A self-driving floor robot looks ahead through two windows in its front cover. This part holds the two depth cameras behind them. Datum: floor level under the robot's middle, front toward -y, z up.

- Cameras: 42 × 42 × 23 mm, 60 g each, centred at x = ±32, z = 277, backs at y = -409. Each has two M3 threads in its back, 20 apart on the horizontal centre line. A cable plug, up to 11 across, leaves the back 13 below centre.
- Support: a steel tray floor, top at z = 183, with M5 threads at x = ±30, y = -346, reached from above.
- In between stand the tray's front wall (y = -375 to -372, top at z = 216) and a light cover in front of it, up to z = 222. Touch neither.
- The aim must survive bumps over 20 mm sills. Dry, indoors.
- 20 a year.

The cameras sit 63 mm ahead of their screws and beyond a wall, so the part has to step over it. One strip of 2 mm galvanised sheet with three bends does this: foot, riser, step and camera plate. Laser cutting and bending need no tooling for 20 pieces, and the zinc saves painting.

The step's underside is at z = 228, 6 above the light cover. The riser stands at y = -362, 10 behind the tray wall. The foot runs 26 back from there, so a key reaches both M5 screws from above, clear of the step.

The strip is 110 wide. That spans both cameras, whose outer edges are 106 apart, and makes the bends stiff against nodding under only 120 g. Both cameras share one plate, so they keep their aim relative to each other.

Holes are 5.5 for the M5 screws and 3.4 for the M3 screws, which leaves a little play for lining up with the windows. Two 12 mm holes let the plugs through.

The part in CadQuery (millimetres):

```python
"""Camera bracket."""

import cadquery as cq

EYE_X = 32
EYE_Z = 277
TRAY_Z = 180
TRAY_T = 3
TRAY_FACE = TRAY_Z + TRAY_T
CAMERA_FOOT_Y, CAMERA_STEP_Z, CAMERA_BACK_Y, CAMERA_TOP = -362, 228, -409, 296
CAMERA_BRACKET_W, CAMERA_T, CAMERA_SCREW_X, CAMERA_PITCH, CAMERA_FOOT = 110, 2, 30, 20, 26
CAMERA_SCREW_Y = CAMERA_FOOT_Y + 16
CLEAR = {3: 3.4, 4: 4.5, 5: 5.5, 6: 6.6, 8: 9, 10: 11}
SIDES = (1, -1)


def pierce(plane, d, points, reach=20):
    """Round holes through whatever lies within reach of the plane."""
    return plane.pushPoints(points).circle(d / 2).extrude(reach, both=True)


CAMERA_SCREWS = [(s * CAMERA_SCREW_X, CAMERA_SCREW_Y) for s in SIDES]
CAMERA_BACK_SCREWS = [(s * EYE_X + e * CAMERA_PITCH / 2, EYE_Z) for s in SIDES for e in SIDES]


def make_camera_bracket():
    way = [
        (CAMERA_BACK_Y, CAMERA_TOP),
        (CAMERA_BACK_Y, CAMERA_STEP_Z),
        (CAMERA_FOOT_Y, CAMERA_STEP_Z),
        (CAMERA_FOOT_Y, TRAY_FACE),
        (CAMERA_FOOT_Y + CAMERA_FOOT, TRAY_FACE),
    ]
    other = [
        (CAMERA_BACK_Y + CAMERA_T, CAMERA_TOP),
        (CAMERA_BACK_Y + CAMERA_T, CAMERA_STEP_Z + CAMERA_T),
        (CAMERA_FOOT_Y + CAMERA_T, CAMERA_STEP_Z + CAMERA_T),
        (CAMERA_FOOT_Y + CAMERA_T, TRAY_FACE + CAMERA_T),
        (CAMERA_FOOT_Y + CAMERA_FOOT, TRAY_FACE + CAMERA_T),
    ]
    bracket = cq.Workplane("YZ").polyline(way + other[::-1]).close().extrude(CAMERA_BRACKET_W / 2, both=True)

    # each bend has a radius of CAMERA_T inside and twice that outside
    bends = [(other[1], way[1]), (way[2], other[2]), (other[3], way[3])]
    for inside, outside in bends:
        bracket = bracket.edges(cq.selectors.NearestToPointSelector((0, *inside))).fillet(CAMERA_T)
        bracket = bracket.edges(cq.selectors.NearestToPointSelector((0, *outside))).fillet(2 * CAMERA_T)

    foot = cq.Workplane("XY", origin=(0, 0, TRAY_FACE))
    back = cq.Workplane("XZ", origin=(0, CAMERA_BACK_Y, 0))
    return (
        bracket
        .cut(pierce(foot, CLEAR[5], CAMERA_SCREWS))
        .cut(pierce(back, CLEAR[3], CAMERA_BACK_SCREWS))
        .cut(pierce(back, 12, [(s * EYE_X, EYE_Z - 13) for s in SIDES]))  # for the cameras' plugs
    )


result = make_camera_bracket()
```
